Please design the fixed axle on which a track's idler wheel turns. It sits between the two legs of a yoke that tensions the track.

Measure from the wheel's middle. The legs' inner faces are at ±49.5. Each leg, with the slide block outside it, is 22 thick and has a 13.5 mm hole on the axis. Two 6305 bearings (25 x 62 x 17, inner ring 36.6 across its land) have their inner faces at ±22. Between bearing and leg sits a 10.5 mm spacer with a 25.1 bore, on which the dirt seal runs. The wheel's bore between the bearings is 45.

At the drive's peak the track pulls the wheel with 13.6 kN, shared by both bearings. The axle doesn't turn. It lives in mud and water. 50 a year.

Both legs have a hole on the axis, so the axle can be a plain bar between them, 98.4 mm long, with an M12 thread in each end. The thread is 24 deep. An M12 x 40 screw passes the 22 mm of leg and block and grips 17.7 mm, and it clamps leg, spacer and inner ring against a shoulder. For that each seat is 27.2 long, 0.3 less than ring and spacer together. A ring may be 0.12 narrower than 17, and on a seat of the full 27.5 the leg could land on the axle's end first. The other 0.18 is for what seat and spacer may be off in the turning.

That shoulder is 32 mm in diameter, under the ring's 36.6 land, and 44 long, which sets the bearings' places. The seats are 25.012 over their zinc, a light press: for a coat of 8 µm they are turned to 24.996.

Each bearing brings 6.8 kN, 19 mm from the leg: 129 N m if the ends are taken as free. On 25 mm with a 12 mm hole that is 89 MPa, which C45 carries easily. The legs' holes leave the screws 0.75 mm of play all round, so friction has to pass the 6.8 kN on to each leg. At 0.12, with no paint between the faces, that takes 57 kN of clamping. A class 8.8 screw gives only about 42 kN, so the screws are class 10.9, tightened to 120 N m for about 60 kN. The yoke's designer is asked to keep paint off both faces of each leg: 35 mm across round the hole on the inner one, where the spacer bears, and under the whole slide block on the outer one, as paint in the joint creeps and slackens the screw. A torque wrench may leave a fifth less, 48 kN, which needs a friction of 0.14. Bare, dry steel mostly gives that, but it must be tried: pull the first wheel with 13.6 kN and see that its axle doesn't shift on the legs. The 60 kN also pull on each seat, with 159 MPa beside the 12 mm hole. With the bending that makes 248 MPa, and C45 yields at 305 or more. The piece is turned and tapped from bright bar held in a collet, from both ends, and zinc-plated against the wet.

CAD program (FreeCAD, mm):

```python
"""Idler axle."""

import FreeCAD as App
import Part
from FreeCAD import Vector

PITCH = {3: 0.5, 4: 0.7, 5: 0.8, 6: 1, 8: 1.25, 10: 1.5, 12: 1.75, 16: 2, 20: 2.5}
TIGHT = 0.012
IDLER_BEARING = (25, 62, 17, 36.6, 35, 32)  # 6305: 11.6 kN static, for 6.8 kN at the drive's peak
IDLER_SEAT = 22
YOKE_W = 119
YOKE_LEG_T = 10
YOKE_GAP = YOKE_W - 2 * YOKE_LEG_T
AXLE_SHORT = 0.3  # each end stops short of its leg, so that the leg clamps spacer and ring


def drill(d, depth, point=False):
    """A hole from the origin down -z; point: it ends in the drill's cone."""
    hole = Part.makeCylinder(d / 2, depth, Vector(0, 0, -depth))
    if point:
        tip = 0.3 * d
        hole = hole.fuse(Part.makeCone(0, d / 2, tip, Vector(0, 0, -depth - tip)))
    return hole


def tap(d, depth, pitch=None):
    """A blind tapped hole, with its tap drill three pitches deeper."""
    pitch = pitch or PITCH[d]
    core = drill(round(d - pitch + 0.01, 1), depth + 3 * pitch, point=True)
    return core.fuse(drill(d, depth)).removeSplitter()


bearing = IDLER_BEARING
length = YOKE_GAP - 2 * AXLE_SHORT
seat = IDLER_SEAT
edge = 0.5

journal, end = bearing[0] + TIGHT, length / 2
axle = Part.makeCylinder(journal / 2, length, Vector(0, 0, -end))
axle = axle.fuse(Part.makeCylinder(bearing[5] / 2, 2 * seat, Vector(0, 0, -seat))).removeSplitter()

# the outer edges of the ends and of the collar are broken
rims = [
    e for e in axle.Edges
    if isinstance(e.Curve, Part.Circle)
    and (abs(abs(e.CenterOfMass.z) - end) < 1e-4 or abs(e.Curve.Radius - bearing[5] / 2) < 1e-4)
]
axle = axle.makeChamfer(edge, rims)

hole = tap(12, 24).translated(Vector(0, 0, end))  # for screws of class 10.9, at 120 N m
axle = axle.cut(hole)
axle = axle.cut(hole.rotated(Vector(0, 0, 0), Vector(1, 0, 0), 180))

result = axle
Part.show(result)
```
